Inside a robot's forearm joint, a 15 mm torch cable and a 7 mm wire harness pass through a hollow shaft that spins at up to 3570 rpm. They must never touch it. Take the reducer's output face as datum: the spinning parts have a 46 mm bore and end 92 mm behind it, and the housing wall is 169 mm behind it. In front, the flange bolted to that face has a recess 56 mm wide and 3 mm deep, then a 44 mm bore. The output turns with the forearm, at 70 rpm at most. One tube per robot, 400 a year.

A thin, smooth barrier is needed between slow cables and a fast shaft. Acetal slides well against cable jackets, and would not score the shaft if it were ever pushed against it. A simple round part at this volume is turned from tube.

The collar, 55.8 mm across, lies in the recess and is trapped between flange and reducer, so the tube needs no screws. It is 2.8 mm thick. At 3 mm, just as the recess is deep, nothing would be left for tolerance: a collar 0.1 mm too thick would hold the flange off the reducer's face, and the joint's screws would clamp on plastic. The 0.2 mm of play lets the tube tilt by 0.2 × 92 / 55.8 = 0.33 mm at the last spinning part; with the 0.1 mm round the collar, that still leaves over half of the air in the shaft's bore. It turns with the forearm, and so with the cables in front of it.

The outside is 44 mm, which leaves 1 mm of air all round in the 46 mm bore. The 33 mm bore passes both cables, 22 mm side by side, with room to shift. That leaves a wall of 5.5 mm, stiff enough for a tube held at one end only.

It reaches 128 mm back, 36 mm past the last spinning part. Both ends of the bore are flared, to spare the cables. Plain 45° cones would leave a corner at each end of the slope, and at the rear these corners turn under the harness, which comes in from the side. They are rounded to a radius of 3 mm, so that no edge chafes the cables.

The model, in FreeCAD:

```python
"""Guide tube."""

import math
import FreeCAD as App
import Part
from FreeCAD import Vector

# The collar is 0.2 thinner than its recess, so that the flange seats on steel; the flares' corners are rounded for the cables
GUIDE_TUBE_PROFILE = [(19, -128, 3), (21.5, -128), (22, -127.5), (22, 0), (27.9, 0), (27.9, 2.8), (19, 2.8, 3), (16.5, 0.3, 3), (16.5, -125.5, 3)]


def outline(points):
    """A polygon; a third number at a corner is its radius."""
    corners = [Vector(p[0], 0, p[1]) for p in points]
    runs = []
    for before, here, after, point in zip([corners[-1], *corners], corners, [*corners[1:], corners[0]], points):
        if len(point) < 3:
            runs.append([here])
            continue
        radius = point[2]
        back, on = (before - here).normalize(), (after - here).normalize()
        half = back.getAngle(on) / 2
        reach = radius / math.tan(half)
        middle = (back + on).normalize() * (radius * (1 / math.sin(half) - 1))
        runs.append([here + back * reach, here + middle, here + on * reach])
    return closed(runs)


def closed(runs):
    """A face through corners and three-point arcs, with straight lines between them."""
    edges = []
    for run, following in zip(runs, [*runs[1:], runs[0]]):
        if len(run) == 3:
            edges.append(Part.Arc(*run).toShape())
        if (run[-1] - following[0]).Length > 1e-6:
            edges.append(Part.LineSegment(run[-1], following[0]).toShape())
    return Part.Face(Part.Wire(edges))


def spin(profile):
    """Revolves a profile of (radius, height) about z."""
    return outline(profile).revolve(Vector(0, 0, 0), Vector(0, 0, 1), 360)


tube = spin(GUIDE_TUBE_PROFILE)

result = tube
Part.show(result)
```
